- One of two uprights that tie a swivelling column's foot to its top plate. It also shields a guide rod.
- Datum: column axis, foot underside z = 0; the post stands toward +y.
- Foot: a nose 41.4 mm wide ends at y = 108, with M5 threads at x = ±13, z = 12 and 42.
- Top plate: underside at z = 554, two M4 screws at x = ±6, y = 112.
- Guide rod: 20 mm, at y = 88. Carriage ears 36 mm wide slide along it, out to y = 106.
- A cable duct fixes to the outer face with M4 screws at x = 0, z = 274 and 524.
- Load: up to 250 N along x at the top, when the swing is stopped.
- 300 a year.

The carriage ears have to slide inside the post, so it must be a channel with the same section all the way up. That is an extrusion, sawn to 554 mm.

The channel is 42 mm wide and its floor lies at y = 108. This leaves the ears 3 mm at each side and 2 mm behind. The legs are 4 mm thick. The crown is 8 mm, because the top screws thread into its end and the duct screws into its face; a 16 mm flat gives the duct a seat.

At the foot, 250 N x 554 mm bends the 50 mm wide section to about 27 N/mm², well within 6063-T6. The foot screws sit in milled seats with 3.5 mm of metal under their heads.

The part in CadQuery (millimetres):

```python
"""Far post."""

import math
import cadquery as cq

PITCH = {3: 0.5, 4: 0.7, 5: 0.8, 6: 1, 8: 1.25, 10: 1.5, 12: 1.75}  # ISO 261 coarse
CLEARANCE = {3: 3.4, 4: 4.5, 5: 5.5, 6: 6.6, 8: 9, 10: 11}  # ISO 273 medium
SINK = {3: 6.5, 4: 8, 5: 10, 6: 11, 8: 14}  # counterbores
FOOT_Z = 96
POST_WIDE, POST_LEG, POST_EDGE, POST_FLOOR, POST_CROWN, POST_TOP = 50, 4, 86, 108, 116, 650
POST_LAND, POST_SHOULDER, POST_CORNER = 8, 105, 4
POST_SCREW_X, POST_SCREW_Z, POST_SEAT, POST_END_X = 13, (12, 42), 111.5, 6
DUCT_SCREW_Z = (370, 620)


def tap_drill(size):
    return round(size - PITCH[size] + 0.001, 1)


def tapped(size, depth):
    """A blind thread, drilled three pitches deeper."""
    r = tap_drill(size) / 2
    drilled = depth + 3 * PITCH[size]
    return (
        cq.Workplane("XZ")
        .polyline([
            (0, 0),
            (size / 2, 0),
            (size / 2, -depth),
            (r, -depth),
            (r, -drilled),
            (0, -drilled - r / math.tan(math.radians(70))),
        ])
        .close()
        .revolve(360, (0, 0), (0, 1))
    )


POST_LONG = POST_TOP - FOOT_Z
POST_END_Y = (POST_FLOOR + POST_CROWN) / 2


def post_section():
    """The extrusion: a D-shaped channel, its crown toward +y."""
    channel = (
        cq.Workplane("XY")
        .box(POST_WIDE - 2 * POST_LEG, POST_WIDE, POST_LONG, centered=(True, True, False))
        .edges("|Z")
        .fillet(POST_CORNER)
        .translate((0, POST_FLOOR - POST_WIDE / 2, 0))
    )
    return (
        cq.Workplane("XY")
        .moveTo(0, POST_CROWN)
        .lineTo(POST_LAND, POST_CROWN)
        .tangentArcPoint((POST_WIDE / 2, POST_SHOULDER), relative=False)
        .lineTo(POST_WIDE / 2, POST_EDGE)
        .lineTo(0, POST_EDGE)
        .mirrorY()
        .extrude(POST_LONG)
        .cut(channel)
        .edges("|Z and <Y")
        .fillet(1)
    )


def post():
    # local x runs along the post, local y across it
    crown = cq.Workplane("ZX", origin=(0, POST_CROWN, 0))
    piece = (
        post_section()
        .copyWorkplane(crown)
        .pushPoints([(z, x) for x in (-POST_SCREW_X, POST_SCREW_X) for z in POST_SCREW_Z])
        .cboreHole(CLEARANCE[5], SINK[5], POST_CROWN - POST_SEAT, POST_CROWN - POST_FLOOR)
        .copyWorkplane(crown)
        .pushPoints([(z - FOOT_Z, 0) for z in DUCT_SCREW_Z])
        .hole(4, POST_CROWN - POST_FLOOR)
    )
    for x in (-POST_END_X, POST_END_X):
        piece = piece.cut(tapped(4, 11).translate((x, POST_END_Y, POST_LONG)))
    return piece


result = post()
```
